On each side wall of a small robot an ultrasonic sensor has to look 26° forward of straight sideways, the middle of its board's back 12.5 mm out from the wall and 12.5 mm ahead of the body's rear edge; two mounts are needed for the year's one robot. The board measures 45.7 × 21.3 × 1.6 mm, with 3.1 mm holes at two opposite corners, 20.3 and 8.1 mm from its middle, and chips 1.5 mm high on its back that reach 4 mm rearward of its middle line. The flat wall is free for 21 mm from the rear edge and has two 45° conical recesses, 5.6 mm wide and 1.8 mm deep, 7 mm from that edge and 30 mm apart, and a hand that lifts the robot presses on the board's middle line with 20 N, indoors at up to 50 °C.

Because the board's holes lie at opposite corners, one shape turned over fits both walls. It is a wedge, 46 mm long and 19.5 mm deep at the wall, which gives about 900 mm² for glue. Two cones locate it in the recesses.

One 2.2 × 8 mm tapping screw holds the board, in a seat at the rear corner with a 1.7 mm pilot hole. A push on the middle line tilts the board over that seat's edge, 2.5 mm ahead of the screw, which sees 20 × 5.6 / 2.5 = 45 N. A rib 39 mm long, 0.3 mm behind the board and 1 mm clear of the chips, stops its free end.

The wedge is filament-printed in ABS, for the 50 °C, standing on the end with the screw seat. Seat and rib both run out to that end, so they start on the bed. The thin edges are left 0.8 mm wide, two beads.

CAD program (FreeCAD, mm):

```python
"""Ear. A wedge with its glued face on z = 0 and its tall side on y = 0."""

import FreeCAD as App
import Part
from FreeCAD import Vector

PIP_D = 5
PIP_H = 1.5
EAR_L = 46
EAR_BASE = 19.5
EAR_OUT = 16.5
EAR_LAND = 0.8  # the wedge's sharp edges are left two beads wide
EAR_RIDGE_R = 0.6
EAR_PIP_PITCH, EAR_PIP_DEPTH = 30, 7
BOSS_D, BOSS_L, PILOT_D, PILOT_MOUTH, PILOT_DEPTH = 5, 5, 1.7, 2.4, 7  # seat for the sensor's screw
REST_L, REST_W, REST_Y, REST_GAP = 39, 2, 6, 0.3  # rib just behind the sensor's board, clear of its chips, that takes a push on the board
SENSOR_ANGLE, SENSOR_OUT, SENSOR_AHEAD = 26, 12.5, 12.5  # middle of the board's back, from the case's side and back
SENSOR_HOLE_AT = (20.3, 8.1)
SENSOR_SEAT = App.Placement(Vector(0, -SENSOR_AHEAD, SENSOR_OUT), App.Rotation(Vector(1, 0, 0), SENSOR_ANGLE))
SCREW_SEAT = SENSOR_SEAT * App.Placement(Vector(*SENSOR_HOLE_AT, 0), App.Rotation())


def row(count, pitch):
    """Places of a row of cones along x, about its middle."""
    return [((k - (count - 1) / 2) * pitch, 0) for k in range(count)]


def prism(points, x, length):
    """Prism along x, from a profile of (y, z) points drawn at x."""
    corners = [Vector(x, y, z) for y, z in points]
    return Part.Face(Part.makePolygon(corners + corners[:1])).extrude(Vector(length, 0, 0))


wedge = prism([(-EAR_BASE, 0), (0, 0), (0, EAR_OUT), (-EAR_LAND, EAR_OUT), (-EAR_BASE, EAR_LAND)], -EAR_L / 2, EAR_L)
ridge = [e for e in wedge.Edges if e.CenterOfMass.distanceToPoint(Vector(0, 0, EAR_OUT)) < 1e-4]
wedge = wedge.makeFillet(EAR_RIDGE_R, ridge)

# rib; its rear flank slopes, so that no crevice is left
rib = prism(
    [
        (REST_Y - REST_W / 2, -REST_GAP),
        (REST_Y - REST_W / 2, -REST_GAP - BOSS_L),
        (REST_Y + (REST_W + BOSS_L) / 2, -REST_GAP - BOSS_L),
        (REST_Y + REST_W / 2, -REST_GAP),
    ],
    EAR_L / 2,
    -REST_L,
).transformed(SENSOR_SEAT.toMatrix())

boss = Part.makeCylinder(BOSS_D / 2, BOSS_L, Vector(0, 0, -BOSS_L))
boss = boss.fuse(Part.makeBox(EAR_L / 2 - SENSOR_HOLE_AT[0], BOSS_D, BOSS_L, Vector(0, -BOSS_D / 2, -BOSS_L)))  # runs out to the ear's end
boss = boss.removeSplitter().transformed(SCREW_SEAT.toMatrix())

mouth_h = (PILOT_MOUTH - PILOT_D) / 2
pilot = Part.makeCylinder(PILOT_D / 2, PILOT_DEPTH, Vector(0, 0, -PILOT_DEPTH))
mouth = Part.makeCone(PILOT_D / 2, PILOT_MOUTH / 2, mouth_h, Vector(0, 0, -mouth_h))

pips = [
    Part.makeCone(PIP_D / 2 - PIP_H, PIP_D / 2, PIP_H, Vector(x, -EAR_PIP_DEPTH, -PIP_H))
    for x, _ in row(2, EAR_PIP_PITCH)
]

ear = wedge.fuse(rib).removeSplitter()
ear = ear.fuse(boss).removeSplitter()
ear = ear.cut(pilot.transformed(SCREW_SEAT.toMatrix()))
ear = ear.cut(mouth.transformed(SCREW_SEAT.toMatrix()))
ear = ear.multiFuse(pips).removeSplitter()

result = ear
Part.show(result)
```
